In a drone's camera gimbal, this piece hangs from the pan motor and carries the roll motor. Origin at the ball's centre, y aft, z up.

- Pan motor: axis vertical through the origin, 40 mm across. Its turning face looks down at z = 120, with three M2.5 threads on a 20 mm circle, one of them forward.
- Roll motor: axis through the origin, rising aft at 45°. Its fixed face is 90 mm out, 40 mm across, with three M2.5 threads on a 25 mm circle.
- Leads run from one 6 mm hollow shaft to the other.
- Stop pan at 160° each way against a 7 mm screw head at (0, -25), z = 134 to 138, under a plate at 138. Stop roll at 45° against the sides of a 20 mm wide band that arches from side to side round the ball at 61 to 67 mm radius.
- The ball's radius is 58 mm. Stay within 90 mm of the pan axis.

It carries 0.5 kg. Outdoors; 120 a year.

Two faces at 45° to each other, a lead channel and two stops make an awkward shape for 120 a year, so it is powder printed in PA12 with no tooling.

Each motor sits on a 42 mm pad, 6 mm thick. A strut 22 mm wide and 12 mm deep joins them. The load hangs under the pan axis, so the strut bends by at most 5 N x 64 mm = 0.3 N m, under 1 MPa at its full depth. At the edge of the roll motor's pad it thins to 6 mm, less the channel, and there 5 N x 52 mm = 0.26 N m makes 2.4 MPa, still little for PA12; its depth is there for stiffness. A channel 5 mm wide along the strut takes the leads from shaft to shaft. The pan motor's screws lie forward of the strut, so the driver reaches them straight from below.

The pan stop is a lug 10 mm wide, standing behind the motor up to z = 137. It overlaps the screw head by 3 mm and clears the plate by 1 mm. The roll stop is a lug beside the roll motor that ends 59 mm out along the roll axis, 4.6 mm clear of the ball. Its flanks are slanted to lie flat on the band at 45°. The sweep is 87 mm, inside the limit.

CAD program (build123d, mm):

```python
"""Pan arm."""

import math
from build123d import *

CLEAR = {2.5: 2.9, 3: 3.4, 4: 4.5, 5: 5.5}
CAGE_FLOOR = -268
CAGE_H = 158
PANEL_T = 2
CAGE_TOP = CAGE_FLOOR + CAGE_H
BALL_Z = -264
BALL_R = 58
YOKE_W = 20
ROLL_SLOPE, ROLL_AT, ARM_PAD = 45, 72, 6
GIMBAL_D, GIMBAL_H, GIMBAL_BORE, GIMBAL_BASE_R, GIMBAL_ROTOR_R = 40, 18, 6, 12.5, 10
GIMBAL_ANGLES = (90, 210, 330)
STOP_R, STOP_T, STOP_GAP, STOP_EDGE_R = GIMBAL_D / 2 + 0.8, 5, 1, 1.5  # the lugs' inner faces, thickness, room at the tip and outer edges
PAN_LUG_W = 10
ROLL_STOP = 45  # the other lug's flanks meet the yoke's band
DAMPER_H = 16
PAN_TOP = CAGE_TOP + PANEL_T - DAMPER_H - PANEL_T  # the pan motor's base; like CAGE_FLOOR and BALL_Z it counts from the aircraft's arm axes, not from the ball's centre
UP = (Align.CENTER, Align.CENTER, Align.MIN)


def outline(points, plane=Plane.XY):
    """A closed polygon; a point's third number rounds that corner."""
    with BuildSketch(plane) as sketch:
        with BuildLine():
            Polyline(*[p[:2] for p in points], close=True)
        make_face()
        for point in points:
            if len(point) > 2:
                fillet(sketch.vertices().sort_by_distance(point[:2])[0], point[2])
    return sketch.sketch


def span(x0, x1, y0, y1, z0, z1):
    return Solid.make_box(x1 - x0, y1 - y0, z1 - z0, Plane((x0, y0, z0)))


def rod(d, start, way, length):
    return Solid.make_cylinder(d / 2, length, Plane(start, z_dir=way))


def polar(radius, angles):
    return [(radius * math.cos(math.radians(a)), radius * math.sin(math.radians(a))) for a in angles]


ROLL_FRAME = Rot(-ROLL_SLOPE, 0, 0)  # z is the roll axis, rising aft
PAN_ARM_TOP = PAN_TOP - GIMBAL_H - BALL_Z
ROLL_BACK = ROLL_AT + GIMBAL_H
PAN_MOTOR = Pos(0, 0, PAN_TOP - BALL_Z) * Rot(180, 0, 0)  # each motor stands on its base, with its rotor toward +z
ROLL_MOTOR = ROLL_FRAME * Pos(0, 0, ROLL_BACK) * Rot(180, 0, 0) * Rot(0, 0, 180)
BASE_SCREWS, ROTOR_SCREWS = polar(GIMBAL_BASE_R, GIMBAL_ANGLES), polar(GIMBAL_ROTOR_R, GIMBAL_ANGLES)


def motor_holes(motor, spots, z, way, length):
    return [motor * rod(CLEAR[2.5], (x, y, z), (0, 0, way), length) for x, y in spots] + [motor * rod(GIMBAL_BORE + 1, (0, 0, z), (0, 0, way), length)]


def roll_lug_plan():
    """Seen along the roll axis; at each stop one flank lies flat on the side of the yoke's band."""
    turn = math.radians(ROLL_STOP)
    flank = [((y * math.cos(turn) - YOKE_W / 2) / math.sin(turn), y) for y in (STOP_R, STOP_R + STOP_T / 2)]
    half = [*flank, (flank[1][0], STOP_R + STOP_T, STOP_EDGE_R)]
    return outline(half + [(-x, *rest) for x, *rest in half[::-1]])


roll_lug, lug_tip = roll_lug_plan(), BALL_R + STOP_GAP
with BuildPart() as arm:
    add(ROLL_FRAME * span(-11, 11, -76, 0, ROLL_BACK, ROLL_BACK + 12))
    add(span(-30, 30, -30, 60, PAN_ARM_TOP - 0.6, 160), mode=Mode.SUBTRACT)
    add(ROLL_FRAME * span(-12, 12, -20, 1, ROLL_BACK + ARM_PAD, ROLL_BACK + 13), mode=Mode.SUBTRACT)
    add(rod(GIMBAL_D + 2, (0, 0, PAN_ARM_TOP), (0, 0, -1), ARM_PAD))
    add(ROLL_FRAME * rod(GIMBAL_D + 2, (0, 0, ROLL_BACK), (0, 0, 1), ARM_PAD))
    add(span(-PAN_LUG_W / 2, PAN_LUG_W / 2, STOP_R, STOP_R + STOP_T, PAN_ARM_TOP - ARM_PAD / 2, PAN_ARM_TOP + GIMBAL_H - STOP_GAP))  # pan stop
    with BuildSketch(Plane(ROLL_FRAME).offset(ROLL_BACK)):  # the pad runs on to carry the roll stop
        RectangleRounded(roll_lug.bounding_box().size.X, STOP_R + STOP_T, STOP_EDGE_R, align=UP[1:])
    extrude(amount=ARM_PAD)
    with BuildSketch(Plane(ROLL_FRAME).offset(lug_tip)):
        add(roll_lug)
    extrude(amount=ROLL_BACK - lug_tip)
    add(ROLL_FRAME * span(-2.5, 2.5, -64, 0, ROLL_BACK + 3, ROLL_BACK + 13), mode=Mode.SUBTRACT)  # cable channel
    add(ROLL_FRAME * span(-2.5, 2.5, -66, -48, ROLL_BACK - 1, ROLL_BACK + 5), mode=Mode.SUBTRACT)
    add(motor_holes(PAN_MOTOR, ROTOR_SCREWS, GIMBAL_H, 1, ARM_PAD) + motor_holes(ROLL_MOTOR, BASE_SCREWS, 0, -1, ARM_PAD), mode=Mode.SUBTRACT)
    add([PAN_MOTOR * rod(5.5, (x, y, GIMBAL_H + ARM_PAD), (0, 0, 1), 30) for x, y in ROTOR_SCREWS], mode=Mode.SUBTRACT)

result = arm.part
```
